Top of a robotic mower's sealed case. Datum: rear axle's middle, x forward, y left, z from the lawn, mm.
- Tub: plan (-99,±115), (85,-115), (150,-152), (262,-152), (386,±58), (290,138), (150,138), (100,115); wall's foot z 131.3 on a cord; eleven 3.9 screws at z 134. Six also carry the body, z 156.5.
- Hood screws: (295,±60) z 178; (150,98) z 186; (-20,±99) z 176.
- Dial spindle 14 at (114.5,-76.6), O-ring 13.5×2, to z 211.
- Ring gear about (204,-86), web top z 152: hold it down against 200 N.
- Stop button (109,17.5), bottoms at z 204; magnet z 209.7; two dry Hall switches 7 either side.
- Display board 106×52 at (151,17.5), underside z 196.9; keypad film z 211.8.
- Trim screws, z 199: (146/194,-19.5/54.5), (204,-130), (248,-86).
- Rain pins 3 mm, z 166.5: (-84,-40), (-84,-53).
- Charging lead: 12 mm hole (285,-98), z 152.
- Sun, rain; 30,000 yearly.

This cover takes hits from above and from the gear below, and every opening in it is a possible leak. I mould it in PC-ABS for toughness, 3.5 mm thick. The rear deck lies open to the sun, where plain PC-ABS turns brittle, so the grade must be UV-stabilised and coloured with carbon black. All its features draw up or down, so a two-plate mould does.

The Hall switches stand in closed towers with 1.3 mm walls. The magnet works through them, and the button needs no hole. The spindle's gland has an 18° lead-in, so the O-ring is not cut when it goes in.

Four cross-shaped posts hang from the roof and end 0.4 mm above the ring gear's web. It turns freely, and a blow from below goes straight into the lid.

The rear deck falls about 5° to the tail, where two gutters about 9 mm wide drain it. Both rain pins share one dish 1.5 mm deep, so a little water bridges them. Wedges that would be thick are cored from below.

The part in CadQuery (millimetres):

```python
"""Lid."""

import math
import cadquery as cq

WALL, THIN, DRAFT = 3.5, 2.5, 1.5
INSIDE, OUTSIDE = -1, 1  # corners. Between walls, the inside ones are rounded with half the wall
CUT_X, CUT_Y = 204, -86
MODULE, PINION_TEETH, RING_TEETH, DIAL_ANGLE = 2, 36, 54, 174
GEAR_SPAN = MODULE * (PINION_TEETH + RING_TEETH) / 2
DIAL_X, DIAL_Y = CUT_X + GEAR_SPAN * math.cos(math.radians(DIAL_ANGLE)), CUT_Y + GEAR_SPAN * math.sin(math.radians(DIAL_ANGLE))
DIAL_R = 44
COVER_R = 58
HOOD_SEATS = [(295, -60, 178), (295, 60, 178), (150, 98, 186), (-20, -99, 176), (-20, 99, 176)]  # x, y, z of the screwed feet
BODY_TOP = 160
LID_PLAN = [(-99, -115, 58), (85, -115, 20), (150, -152, 25), (262, -152, 30), (386, -58, 30), (386, 58, 30), (290, 138, 40), (150, 138, 25), (100, 115, 20), (-99, 115, 58)]
RIM_Z, LID_FOOT, LID_FRONT, LID_TOP, CONSOLE_TOP = 134, 131.3, 152, 204, 212
DECK_Z, DECK_SLOPE, DECK_END = 167, 0.085, 78
DECK_SECTION = [(79, 0), (93, 22), (140, 22)]  # y, height over the deck
HUMP_R, HUMP_Z, HUMP_Y, HUMP_RIBS, HUMP_PITCH = 40, 146.5, 11, 4, 14
CONSOLE = [(77, -58, 8), (226, -58, 8), (226, 69, 34), (77, 69, 24)]
STOP = (88, 130, -20, 55)
CONSOLE_Y = 17.5
FILM_THICK = 0.2
PLATFORM_TOP = CONSOLE_TOP - FILM_THICK
STOP_X = (STOP[0] + STOP[1]) / 2
STOP_SPRINGS_Y = (CONSOLE_Y - 22, CONSOLE_Y + 22)
STOP_SPIGOT = 8.6
HALLS, HALL_POCKET, HALL_ROOF, HALL_WALL = [(STOP_X, CONSOLE_Y + side * 7) for side in (-1, 1)], (4.7, 2), 212, 1.3  # upright switches in two towers of the lid
SOUND_SLOT = (194, 204, CONSOLE_Y - 9, CONSOLE_Y + 9)
LID_CORES = [(DECK_END, -89), (DECK_END, -60), (DECK_END, 50), (148, -92)]  # they hollow the wedges where the deck meets dial and console, and the dial the round cover
LID_SPRUE = (STOP_X + 13, CONSOLE_Y)
PLATFORM, DIGITS, WINDOW_RIM = (136, 208, -13, 48), (173, 189, 1.5, 33.5), (2.5, 1.2)  # the window's rim: wide, thick
DIGITS_X = (DIGITS[0] + DIGITS[1]) / 2
KEY_X, KEY_PITCH = 149, 12
KEYS = [(KEY_X, CONSOLE_Y + KEY_PITCH * k) for k in (-1.5, -0.5, 0.5, 1.5)]
KEY_SLOT = (KEY_X - 8, KEY_X + 8, KEYS[0][1] - 7, KEYS[-1][1] + 7)  # wide enough for the film to give under a finger
FRAME_SEATS = [(x, y) for x in (146, 194) for y in (-19.5, 54.5)]
COVER_SEATS = [(CUT_X, CUT_Y - 44), (CUT_X + 44, CUT_Y)]
TRIM_SEAT_Z = 199
RAIN_PINS = [(-84, -40), (-84, -53)]
RAIN_Z = 166.5
RAIN_BOSS_Z = 157
RAIN_DISH, RAIN_DEEP, RAIN_GLAND = (-89, -79, -57.5, -35.5), 1.5, (5.6, 0.75)  # both heads lie in one dish, each on an O-ring 3 x 1
GUTTER_Y, GUTTER_WIDE = 68, 8  # they drain the deck to the tail, under the hood
GROMMET_AT = (285, -98)
CASE, SMALL = (3.9, 3.1, 4.4, 8.5), (2.9, 2.3, 3.3, 6.5)
EAR_OUT = 8.5
EAR_EDGES = [(0, 0.82, False), (1, 0.6, True), (3, 0.2, True), (3, 0.52, True), (4, 0.5, False), (5, 0.62, True), (6, 0.2, True), (6, 0.82, True), (8, 0.24, False)]  # side of the plan, share along it, carries the body
PLUG_HOLE = 12
GATE_ROOM = 0.8
WEB_Z = 149.5
SPINDLE_D = 14
SPINDLE_STEP = 211
GLAND_D, GLAND_DEEP = 17.2, 3.8  # for an O-ring 13.5 x 2 on the spindle
SEAL_LEAD = 18
GLAND_LEAD = 1.2
BOARD_THICK = 1.6
DISPLAY_AT = (151, CONSOLE_Y, 196.9)
DISPLAY_HOLES = [(x, side * y) for x, y in ((-31, 12), (12, 21), (47, 21)) for side in (-1, 1)]


def tan(degrees):
    return math.tan(math.radians(degrees))


def polar(r, degrees, x=0, y=0):
    return x + r * math.cos(math.radians(degrees)), y + r * math.sin(math.radians(degrees))


def oblong(x0, x1, y0, y1, r=0):
    return [(x0, y0, r), (x1, y0, r), (x1, y1, r), (x0, y1, r)]


def outline(corners, z=0, inset=0):
    """A closed wire through corners (x, y, radius), listed anticlockwise, moved inward by inset."""
    points, turns = [cq.Vector(x, y, z) for x, y, _ in corners], []
    for k, b in enumerate(points):
        u, v = (b - points[k - 1]).normalized(), (points[(k + 1) % len(points)] - b).normalized()
        nu, nv, way = cq.Vector(-u.y, u.x, 0), cq.Vector(-v.y, v.x, 0), math.copysign(1, u.cross(v).z)
        b = b + (nu + nv) * (inset / (1 + nu.dot(nv)))
        r = max(corners[k][2] - way * inset, 0.4) if corners[k][2] else 0
        start = b - u * (r * math.tan(u.getAngle(v) / 2))
        centre = start + nu * (way * r)
        turns.append((start, centre - (nu + nv).normalized() * (way * r), centre - nv * (way * r)) if r else (b,))
    edges = []
    for turn, after in zip(turns, turns[1:] + turns[:1]):
        edges += [cq.Edge.makeThreePointArc(*turn)] if len(turn) > 1 else []
        edges.append(cq.Edge.makeLine(turn[-1], after[0]))
    return cq.Wire.assembleEdges(edges)


def slab(corners, z0, z1, inset=0, draft=DRAFT):
    """A prism that has the outline at z0 and narrows by its draft toward z1."""
    return cq.Solid.makeLoft([outline(corners, z0, inset), outline(corners, z1, inset + abs(z1 - z0) * tan(draft))], True)


def peg(d, z0, z1, draft=1.0, at=(0, 0)):
    """A round pin that is d across at z0 and narrows by its draft toward z1."""
    plane, high = cq.Plane(origin=(*at, z0), xDir=(1, 0, 0), normal=(0, 0, z1 - z0)), abs(z1 - z0)
    pin = cq.Solid.makeCone(d / 2, d / 2 - high * tan(draft), high) if draft else cq.Solid.makeCylinder(d / 2, high)
    return pin.moved(cq.Location(plane))


def brick(x0, x1, y0, y1, z0, z1):
    return cq.Solid.makeBox(abs(x1 - x0), abs(y1 - y0), abs(z1 - z0), cq.Vector(min(x0, x1), min(y0, y1), min(z0, z1)))


def rib(a, b, thick, z0, z1, draft=0.5):
    """A drafted web from point a to point b of the plan, with its root at z0."""
    angle = math.degrees(math.atan2(b[1] - a[1], b[0] - a[0]))
    web = slab(oblong(0, math.dist(a, b), -thick / 2, thick / 2), z0, z1, draft=draft)
    return web.moved(cq.Location(cq.Vector(*a, 0), cq.Vector(0, 0, 1), angle))


def boss(screw, at, root, face):
    return peg(screw[3], face, root, -0.7, at)


def pilot(screw, at, face, floor):
    return peg(screw[1] + 0.1, face + math.copysign(0.2, face - floor), floor, 0.5, at)


def passage(screw, at, z0, z1):
    return peg(screw[2], z0, z1, 0, at)


def group(pieces):
    """Several solids on one workplane, to be joined or cut together."""
    return cq.Workplane().newObject(pieces)


def sharp(solid, way):
    """The edges along which two faces meet in a sharp INSIDE or OUTSIDE corner."""
    first, found = {}, []
    for face in solid.Faces():
        for edge in face.Edges():
            other = first.setdefault(edge.hashCode(), face)
            middle = edge.positionAt(0.5)
            a, b = face.normalAt(middle).normalized(), other.normalAt(middle).normalized()
            # a step out of one face and back through the other ends in material only at an inside corner
            if a.cross(b).Length > 0.3 and solid.isInside(middle + (a - b) * 0.01) == (way == INSIDE):
                found.append(edge)
    return found


def blended(solid, way, radius, where=lambda point: True):
    """The solid with its sharp corners of one kind rounded, where their middle lies so."""
    return solid.fillet(radius, [edge for edge in sharp(solid, way) if where(edge.positionAt(0.5).toTuple())])


def on_board(at, points):
    return [(at[0] + x, at[1] + y) for x, y, *_ in points]


def ears():
    """The screws round the sealed case: place, the point of the wall behind it, and whether the body is screwed on there too."""
    found = []
    for k, share, tall in EAR_EDGES:
        a, b = cq.Vector(*LID_PLAN[k][:2], 0), cq.Vector(*LID_PLAN[k + 1][:2], 0)
        along = (b - a).normalized()
        wall, out = a + (b - a) * share, cq.Vector(along.y, -along.x, 0)
        found.append(((wall + out * EAR_OUT).toTuple()[:2], (wall - out * 1.5).toTuple()[:2], tall))
    x, y, r = LID_PLAN[-1]
    return found + [(polar(r + EAR_OUT, side * 130, x + r, side * (y - r)), polar(r - 1.5, side * 130, x + r, side * (y - r)), False) for side in (-1, 1)]


def console_plan(rear):
    """The console's block, with its sloping back drawn out to the rear."""
    return [(x - rear * (x < STOP[0]), y, r) for x, y, r in CONSOLE]


def deck_block(x0, x1, section, inset):
    """A stretch of the rear deck, which rises toward the front."""
    def wire(x):
        half = [(y + 0.55 * inset, DECK_Z + DECK_SLOPE * x + h - inset) for y, h in section]
        points = [(-half[-1][0], 120), *[(-y, z) for y, z in half[::-1]], *half, (half[-1][0], 120)]
        return cq.Wire.makePolygon([cq.Vector(x + 0.05 * (DECK_Z + DECK_SLOPE * x - z), y, z) for y, z in points], close=True)
    return cq.Solid.makeLoft([wire(x0), wire(x1 - inset)], True)


def hump(side, inset):
    r, end = HUMP_R - 1.1 * inset, HUMP_Y + HUMP_RIBS * HUMP_PITCH
    profile = [(0, HUMP_Y - 4 + inset), (r - 3, HUMP_Y + inset), (r, HUMP_Y + 3 + 0.8 * inset)]
    for y in (HUMP_Y + k * HUMP_PITCH + 1 for k in range(1, HUMP_RIBS) if not inset):
        profile += [(r, y - 2.2), (r - 2, y - 1.2), (r - 2, y + 1.2), (r, y + 2.2)]
    profile += [(r, end - 3 - 0.8 * inset), (r - 4, end - inset), (0, end + 2 - inset)]
    points = [(side * y, HUMP_Z - r) for r, y in profile]
    return cq.Workplane("YZ").polyline(points).close().revolve(360, (0, HUMP_Z, 0), (1, HUMP_Z, 0)).val()


def lid_form(inset):
    top, thin = LID_TOP - inset, inset * 2 / WALL
    gutters = [slab(oblong(-130, -50, side * GUTTER_Y - GUTTER_WIDE / 2, side * GUTTER_Y + GUTTER_WIDE / 2), 150, 180, -inset * THIN / WALL, -2) for side in (-1, 1)]
    tail = deck_block(-116, -58, [(100, 6.5)], inset).cut(*gutters)
    blocks = [deck_block(-115, DECK_END, DECK_SECTION, inset), tail, hump(1, inset), hump(-1, inset),
              cq.Solid.makeLoft([outline(console_plan(15), 140, inset - 2), outline(CONSOLE, top, inset)], True),
              peg(2 * (DIAL_R - 0.5 - inset), top, 140, -1.5, (DIAL_X, DIAL_Y)), peg(2 * (COVER_R - inset), top, 140, -4.5, (CUT_X, CUT_Y)),
              slab(oblong(*PLATFORM, 8), PLATFORM_TOP - inset, 190, inset, -DRAFT), *([peg(22, top, 140, -2, (DIAL_X + 40, CONSOLE[0][1] - 3))] if inset else []),
              *[peg(18 - 2 * inset, z - inset, 140, -2, (x, y)) for x, y, z in HOOD_SEATS if x > DECK_END]]  # hollow towers for the hood
    pockets = [*[peg(10 + 2 * thin, z - inset, 200, -1, (x, y)) for x, y, z in HOOD_SEATS if x < DECK_END],
               *[peg(7.4 + 2 * thin, TRIM_SEAT_Z - inset, LID_TOP + 1, -1, at) for at in FRAME_SEATS + COVER_SEATS]]
    form = brick(-120, 400, -170, 170, 110, LID_FRONT - inset).fuse(*blocks)
    form = form.intersect(slab(LID_PLAN, LID_FOOT - 2 * inset, 215, inset, 1)).clean()
    return form.cut(*pockets).Solids()[0]


def hall_plan(x, y):
    return oblong(x - HALL_POCKET[0] / 2, x + HALL_POCKET[0] / 2, y - HALL_POCKET[1] / 2, y + HALL_POCKET[1] / 2, 0.4)


under, board_top, platform = LID_TOP - WALL, DISPLAY_AT[2] + BOARD_THICK, PLATFORM_TOP
seats = [(x, y, z) for x, y, z in HOOD_SEATS] + [(*at, TRIM_SEAT_Z) for at in FRAME_SEATS + COVER_SEATS]


def free(p):
    """The screws' seats stay flat to their rims."""
    return p[2] > RIM_Z and all(math.dist(seat, p) > 7 for seat in seats)


lid = cq.Workplane(obj=blended(lid_form(0), INSIDE, WALL / 2, free))
lid = lid.cut(group([blended(lid_form(WALL), OUTSIDE, WALL / 2, lambda p: free(p) and math.dist(p, (DECK_END, CONSOLE[0][1], 170)) > 8)]))
under_deck, cores = deck_block(60, DIAL_X, DECK_SECTION, WALL), [peg(20, under, RIM_Z, -5, at) for at in LID_CORES]
lid = lid.cut(group([*[core.intersect(under_deck) for core in cores[:-1]], cores[-1]]))
lid = lid.union(group([piece for at, wall, tall in ears() for piece in (peg(CASE[3] + 0.4, RIM_Z, BODY_TOP - WALL if tall else RIM_Z + 14, 0.7, at), rib(at, wall, THIN, RIM_Z, RIM_Z + 13))]))
lid = lid.cut(group([pilot(CASE, at, RIM_Z, RIM_Z + 11.6) for at, _, _ in ears()] + [pilot(CASE, at, BODY_TOP - WALL, RIM_Z + 11.4) for at, _, tall in ears() if tall]))
lid = lid.union(group([boss(SMALL, at, platform - 1.5 if at[0] > PLATFORM[0] else under + 1, board_top) for at in on_board(DISPLAY_AT, DISPLAY_HOLES)]))
lid = lid.union(group([boss(SMALL, at, LID_TOP - 1, platform - 0.5) for at in on_board(DISPLAY_AT, DISPLAY_HOLES) if at[0] < PLATFORM[0]]))  # two of the board's bosses rise under the stop button
lid = lid.cut(group([pilot(SMALL, at, board_top, platform - 2.5) for at in on_board(DISPLAY_AT, DISPLAY_HOLES)]))
for a in (45, 150, 225, 315):  # cross-shaped posts keep the ring gear down when the disc lands on a stone
    lid = lid.union(group([rib(polar(38, a, CUT_X, CUT_Y), polar(47, a, CUT_X, CUT_Y), 2.8, under + 1, WEB_Z + THIN + 0.4),
                           rib(polar(43, a - 7, CUT_X, CUT_Y), polar(43, a + 7, CUT_X, CUT_Y), 2.8, under + 1, WEB_Z + THIN + 1.4)]))
# stop button: spigots for its springs, and closed towers for its switches
lid = lid.union(group([rib(polar(STOP_SPIGOT / 2, a, STOP_X, y), polar(-STOP_SPIGOT / 2, a, STOP_X, y), 1.8, LID_TOP - 1, LID_TOP + 3, 2) for y in STOP_SPRINGS_Y for a in (0, 90)]))
lid = lid.union(group([slab(hall_plan(*at), HALL_ROOF + HALL_WALL, LID_TOP - 1, -HALL_WALL, -1) for at in HALLS]))
lid = lid.cut(group([room for at in HALLS for room in (slab(hall_plan(*at), HALL_ROOF, under - 1, draft=-1), slab(hall_plan(*at), under + 1.5, under - 0.5, draft=-35))]))
# the dial's spindle finds its hole by a chamfer
lid = lid.union(group([peg(SPINDLE_D + 8.5, LID_TOP - 1, SPINDLE_STEP, 1, (DIAL_X, DIAL_Y))]))
lid = lid.cut(group([peg(GLAND_D, SPINDLE_STEP - GLAND_DEEP, SPINDLE_STEP + 1, -0.5, (DIAL_X, DIAL_Y)), peg(GLAND_D, SPINDLE_STEP - GLAND_LEAD, SPINDLE_STEP + 1, -SEAL_LEAD, (DIAL_X, DIAL_Y)),
                     peg(SPINDLE_D + 0.4, under - 1, LID_TOP + 5, 0.5, (DIAL_X, DIAL_Y)),
                     peg(SPINDLE_D, under + 2, under - 1, -30, (DIAL_X, DIAL_Y))]))
lid = lid.union(group([peg(4.4, LID_TOP - 1, platform, 0.5, LID_SPRUE)]))  # stub of the sprue
# rain sensor
lid = lid.union(group([slab(oblong(*RAIN_DISH, 4), RAIN_Z + RAIN_DEEP, RAIN_Z - THIN, -2, -3), *[peg(7.5, RAIN_BOSS_Z, RAIN_Z - THIN, -1, at) for at in RAIN_PINS]]))
lid = lid.cut(group([slab(oblong(*RAIN_DISH, 4), RAIN_Z, RAIN_Z + RAIN_DEEP + 1, draft=-10), *[peg(RAIN_GLAND[0], RAIN_Z - RAIN_GLAND[1], RAIN_Z + 1, 0, at) for at in RAIN_PINS],
                     *[peg(3, RAIN_BOSS_Z - 1, RAIN_Z + 1, 0, at) for at in RAIN_PINS]]))
lid = lid.cut(group([peg(PLUG_HOLE, LID_FRONT - 4, LID_FRONT + 1, 0, GROMMET_AT), slab(oblong(*SOUND_SLOT, 4), platform - 4, platform + 1, draft=0),
                     *[passage(CASE, (x, y), z - 4, z + 1) for x, y, z in HOOD_SEATS], *[passage(SMALL, at, TRIM_SEAT_Z - 4, TRIM_SEAT_Z + 1) for at in FRAME_SEATS + COVER_SEATS],
                     slab(oblong(*KEY_SLOT, 6), platform - 4, platform + 1, draft=0), slab(oblong(*DIGITS, 2), platform - 4, platform + 1, draft=0),
                     slab(oblong(*DIGITS, 2), platform - WINDOW_RIM[1], platform + 1, -WINDOW_RIM[0] - 0.2, 0)]))
lid = lid.cut(group([slab(oblong(DIGITS_X - 3, DIGITS_X + 3, DIGITS[2] - WINDOW_RIM[0] - GATE_ROOM, DIGITS[3] + WINDOW_RIM[0] + GATE_ROOM), platform - WINDOW_RIM[1], platform + 1, draft=0)]))  # for the window's gate, either way round

result = lid
```
